A replacement breaker must meet a cubicle's existing busbars. This part is the middle pole's rear terminal, fitted above and below. Datum: the centre of the upright insulating beam that carries it, on the pole's centre plane, at terminal height.

- Beam: 28 wide, 40 deep, with two 11 holes running sideways, 25 above and below.
- Link from the breaker: rear face 62 ahead, two 13.5 holes 27 to the left, 20 above and below.
- Busbar end: upright, 100 wide, centred on the pole's plane, ending 158 behind. Four 13.5 holes, 20 and 60 from the end, 50 across. The lap needs 80 flat.
- Braces cross behind the beam, 52 above and below.
- 1600 A continuous, 80 K rise at most.
- At 100 kA the next pole, 125 away, pushes sideways with 2 x 10⁻⁷ x 100 000² / 0.125 = 16 kN/m.
- Yearly need: 1000.

The busbar end must lie on the pole's centre plane, but the beam already stands there. The terminal therefore passes along the beam's right face, with its middle 20 off centre, and is joggled back behind it.

It is ETP copper bar, 100 x 12, bent only on the flat with an inside radius of 12. A foot across the front takes the link. The joggle, at 31°, begins beyond the beam's rear edge and leaves 82 flat for the busbar lap. The joints are silvered.

The full section carries 1600 / 1200 = 1.3 A/mm². Across a pair of 13.5 holes it is 1600 / 876 = 1.8 A/mm².

A short circuit bends the overhang about the beam bolts: 16 N/mm x 158² / 2 = 200 N m. Between the two 11 holes the section modulus is 78 x 12² / 6 = 1872 mm³, so the stress is 107 MPa. This still has to be proved by test.

The part in build123d (millimetres):

```python
"""Middle terminal."""

import math
from build123d import *

SIDES = (-1, 1)
CLEAR = {3: 3.4, 4: 4.5, 5: 5.5, 6: 6.6, 8: 9, 10: 11, 12: 13.5}  # clearance holes
BAR_W, BAR_T, BAR_R, BAR_HOLES = 100, 12, 12, 25  # 1200 mm2, like the links
LINK_Y = 485
LINK_DEEP = 125
LINK_HOLES = (30, 20)
BEAM_Y = 672
BEAM = (28, 40)
TERMINAL_END = 830
MIDDLE_LAP = -27


def polar(origin, radius, angle):
    return origin[0] + radius * math.cos(math.radians(angle)), origin[1] + radius * math.sin(math.radians(angle))


def heading(a, b):
    return math.degrees(math.atan2(b[1] - a[1], b[0] - a[0]))


O = (0, 0)


def outline(*corners):
    """A polygon; a third number rounds that corner."""
    stations = []
    for k, corner in enumerate(corners):
        here = Vector(*corner[:2])
        if len(corner) == 2:
            stations.append([here])
            continue
        a, b = ((Vector(*corners[n % len(corners)][:2]) - here).normalized() for n in (k - 1, k + 1))
        half, r = math.radians(a.get_angle(b)) / 2, corner[2]
        stations.append([here + a * (r / math.tan(half)), here + (a + b).normalized() * (r / math.sin(half) - r), here + b * (r / math.tan(half))])
    edges = []
    for this, following in zip(stations, stations[1:] + stations[:1]):
        if len(this) == 3:
            edges.append(Edge.make_three_point_arc(*this))
        if (this[-1] - following[0]).length > 1e-6:
            edges.append(Edge.make_line(this[-1], following[0]))
    face = Face(Wire(edges))
    return face if face.normal_at().Z > 0 else outline(*corners[::-1])


def disc(d, at=O):
    return Face(Wire.make_circle(d / 2, Plane((*at, 0))))


def bent(t, r, *path):
    """The section of sheet t thick along a middle line, with inside radius r."""
    ways = [heading(a, b) for a, b in zip(path, path[1:])]
    skins = []
    for side in SIDES:
        skin = [polar(path[0], side * t / 2, ways[0] + 90)]
        for corner, before, after in zip(path[1:], ways, ways[1:]):
            turn = (after - before + 180) % 360 - 180
            skin.append((*polar(corner, side * t / 2 / math.cos(math.radians(turn / 2)), before + turn / 2 + 90), r if turn * side > 0 else r + t))
        skins.append(skin + [polar(path[-1], side * t / 2, ways[-1] + 90)])
    return outline(*skins[0], *skins[1][::-1])


def pad(across, start, end, *sketches, taper=0, mode=Mode.ADD):
    """Extrudes sketches from start to end; with a taper they narrow toward the end."""
    plane, sense = {"x": (Plane.YZ, 1), "y": (Plane.XZ, -1), "z": (Plane.XY, 1)}[across]
    plane, amount = plane.offset(sense * start), sense * (end - start)
    if not taper:
        return extrude([plane * s for s in sketches], amount, dir=plane.z_dir, mode=mode)
    drafted = [extrude(s, abs(amount), taper=taper, mode=Mode.PRIVATE) for s in sketches]
    return add([plane * (s if amount > 0 else s.mirror(Plane.XY)) for s in drafted], mode=mode)


def cut(across, start, end, *sketches, taper=0):
    pad(across, start, end, *sketches, taper=taper, mode=Mode.SUBTRACT)


def drill(across, start, end, d, *centres):
    cut(across, start, end, *[disc(d, at) for at in centres])


lap = MIDDLE_LAP
joggle = True

foot, palm, end = LINK_Y + LINK_DEEP + BAR_T / 2 - BEAM_Y, (BEAM[0] + BAR_T) / 2, TERMINAL_END - BEAM_Y
tail = [(palm, 38), (0, 71), (0, end)] if joggle else [(palm, end)]
with BuildPart() as terminal:
    pad("z", -BAR_W / 2, BAR_W / 2, bent(BAR_T, BAR_R, (lap + math.copysign(23, lap), foot), (palm, foot), *tail))
    drill("y", foot - BAR_T, foot + BAR_T, CLEAR[12], *[(lap, s * LINK_HOLES[1]) for s in SIDES])
    drill("x", 0, palm + BAR_T, CLEAR[10], *[(0, s * BAR_HOLES) for s in SIDES])
    drill("x", -BAR_T, palm + BAR_T, CLEAR[12], *[(end - y, s * BAR_HOLES) for y in (20, 60) for s in SIDES])  # bar end 100

result = terminal.part
```
